At each end of a manipulator's forearm, a steel tube ground to 59.97 mm must be held under or over a flat steel plate whose face lies 34 mm from the tube's axis. The joint to the plate is permanent; the tube must come out for transport.

The worse end carries 1.05 kN m of bending. The tube must also never turn in its seat, as that would tip the tool; it has a 10 mm reamed hole in its side, level with the axis and 50 mm from its end. Bolt heads on the plate begin 42 mm to each side of the axis. The product needs two, so 400 a year.

A split clamp holds the tube without play and still lets it go. I turn it from S355 tube, 80 mm outside, which passes between the bolt heads with 2 mm a side. A flat milled 34 mm from the axis gives a seat 42 mm wide for welding to the plate.

Length spreads the bending: over 100 mm the edge pressure is 6 × 1.05 kN m / (60 × 100²) = 10.5 MPa.

A 2 mm slit on one side is closed by three M6 screws, 32 mm apart, with their heads in counterbores. Friction alone should not be trusted to keep the tool plumb, so a 10 mm pin goes through the opposite wall into the tube's hole.

Bore, pin hole and slit are made only after welding. Done earlier, the weld would pull the bore out of round and the slit out of width.

The part in CadQuery (millimetres):

```python
"""Forearm collar."""

from math import radians, tan
import cadquery as cq

LEAD = 0.5  # lead-in chamfer on turned edges
DOWEL_FIT = 0.03  # a dowel's hole is reamed so much under size
PITCH = {4: 0.7, 5: 0.8, 6: 1, 8: 1.25, 10: 1.5, 12: 1.75, 16: 2}
CLEAR = {4: 4.5, 5: 5.5, 6: 6.6, 8: 9, 10: 11, 12: 13.5, 16: 17.5}
TUBE = 60
COLLAR_PIN = 10  # through collar and tube; it sets the tool's axis plumb
COLLAR_PIN_DEEP = 10
COLLAR = 80
COLLAR_L = 100
COLLAR_FLAT = 34
SLIT = 2
PINCH_AT = (-32, 0, 32)
PINCH_R = 34.5  # the collars' screws from the tube's axis
PINCH_SEAT = 10
COUNTERBORE = 10.5


def tapped(x, y, z, size, depth):
    """A blind tapped hole along y. It ends in the drill's point, two pitches under its thread."""
    r = (size - PITCH[size]) / 2
    floor = depth + 2 * PITCH[size]
    return (
        cq.Workplane("XY", origin=(x, y, z))
        .polyline([
            (0, -1),
            (size / 2, -1),
            (size / 2, depth),
            (r, depth),
            (r, floor),
            (0, floor + r / tan(radians(59))),
        ])
        .close()
        .revolve(360, (0, 0), (0, 1))
    )


# its flat looks along y, its slit along -x
collar = (
    cq.Workplane("XY", origin=(0, 0, -COLLAR_L / 2))
    .circle(COLLAR / 2)
    .circle(TUBE / 2)
    .extrude(COLLAR_L)
    .faces("|Z")
    .edges()
    .chamfer(LEAD)
)
flat = cq.Workplane("XY").box(COLLAR, COLLAR / 2, COLLAR_L, centered=(True, False, True))
collar = collar.cut(flat.translate((0, COLLAR_FLAT, 0)))
slit = cq.Workplane("XY").box(COLLAR / 2, SLIT, COLLAR_L)
collar = collar.cut(slit.translate((-COLLAR / 2, 0, 0)))

pinch_points = [(-PINCH_R, z) for z in PINCH_AT]
seats = cq.Workplane("XZ", origin=(0, -PINCH_SEAT, 0)).pushPoints(pinch_points)
collar = collar.cut(seats.circle(COUNTERBORE / 2).extrude(COLLAR / 2))
collar = collar.cut(seats.circle(CLEAR[6] / 2).extrude(-PINCH_SEAT))
for z in PINCH_AT:
    collar = collar.cut(tapped(-PINCH_R, SLIT / 2, z, 6, 8.5))

pin_hole = (
    cq.Workplane("YZ", origin=(COLLAR / 2 - COLLAR_PIN_DEEP - 1, 0, 0))
    .circle((COLLAR_PIN - DOWEL_FIT) / 2)
    .extrude(COLLAR_PIN_DEEP + 2)
)
collar = collar.cut(pin_hole)

result = collar
```
